- The live thread inside an epoxy plug, by which the plug screws onto a clamping screw.
- x = 0 is the insert's open end; the epoxy starts at x = 0.5 and is 46 mm across there.
- Screw: a 22 mm hexagon, 25.4 over corners, ending at x = 7. The insert must stop on that face and cover the hexagon's sides. An M16 × 2 tail goes on 18 mm further.
- An earthed metal nose faces it at x = 52.5. At least 14 mm of epoxy must stay between.
- From x = 7.5 on, no live screen surrounds it, so its outside sees the field: 125 kV impulse.
- Must not turn or pull out of the resin at 50 Nm.
- Make 30,000 a year.

This is a nut that also has to behave as a smooth electrode. Free-cutting brass, turned from 30 mm bar, suits both.

The cup is 26.5 mm across and 7 mm deep. It clears the hexagon's corners by about 0.5 mm a side, and its floor is the stop. The thread behind it is tapped 21.5 mm deep including the tap's lead, so the 18 mm tail never bottoms. The drill's point leaves about 3 mm of brass at the closed end.

Total length is 38 mm, which leaves 14.5 mm of epoxy to the earthed nose. The closed end has a 10 mm radius to keep the field low there.

The knurl against turning sits round the cup, from x = 2 to 7, where the live screen hides it. The program leaves it smooth there, so the drawing must call for the knurl. The groove against pulling out lies in the field, from x = 14 to 24, so it is only 1.5 mm deep and blended with 6 mm radii.

The part in build123d (millimetres):

```python
"""Plug insert."""

from math import radians, tan
from build123d import *

THREAD = 16
PITCH = 2
TAIL_L = 18
THREAD_CHAMFER = 1.5
ROD_D = 30
EDGE = 0.5
KEY_W = 10
KEY_RAMP = 3
KEY_DEPTH = 1.5
KEY_R = 6
TAP_DRILL, DRILL_ANGLE, TAP_LEAD, CHIP_ROOM = THREAD - PITCH, 140, 2.5 * PITCH, 2 * PITCH
CUP_D, CUP_L = 26.5, 7  # the plug insert reaches over the screw's hexagon
INSERT_L = 38
INSERT_NOSE = 10
INSERT_KEY = 14
INSERT_TAPPED = TAIL_L - THREAD_CHAMFER + TAP_LEAD


def section(*corners, plane=Plane.XZ):
    """A half section to revolve. Each corner is (along the axis, radius), with its rounding as a third."""
    with BuildSketch() as half:
        with BuildLine():
            Polyline([c[:2] for c in corners], close=True)
        make_face()
        for along, radius, *rounding in corners:
            if rounding:
                fillet(half.vertices().sort_by_distance((along, radius))[0], rounding[0])
    return plane * half.face()


def drill_point(d):
    return d / 2 / tan(radians(DRILL_ANGLE / 2))


def key_groove(at):
    """Corners of a shallow, fully blended groove that locks cast-in metal along its axis."""
    r, root = ROD_D / 2, ROD_D / 2 - KEY_DEPTH
    return [(at, r, KEY_R), (at + KEY_RAMP, root, KEY_R), (at + KEY_W - KEY_RAMP, root, KEY_R), (at + KEY_W, r, KEY_R)]


def insert_outline():
    r = ROD_D / 2
    return [(0, 0), (0, r - EDGE), (EDGE, r), *key_groove(INSERT_KEY), (INSERT_L, r, INSERT_NOSE), (INSERT_L, 0)]


def tapped_hole(tapped):
    """Half section of a blind M16 hole from x = 0. The tapped depth includes the tap's lead."""
    r, core, drilled = THREAD / 2, TAP_DRILL / 2, tapped + CHIP_ROOM
    return section((0, 0), (0, r + EDGE), (EDGE, r), (tapped, r), (tapped, core), (drilled, core), (drilled + drill_point(TAP_DRILL), 0))


with BuildPart() as insert:
    revolve(section(*insert_outline()), Axis.X)
    revolve(section((0, 0), (0, CUP_D / 2), (CUP_L, CUP_D / 2, 0.4), (CUP_L, 0)), Axis.X, mode=Mode.SUBTRACT)
    revolve(Pos(CUP_L) * tapped_hole(INSERT_TAPPED), Axis.X, mode=Mode.SUBTRACT)

result = insert.part
```
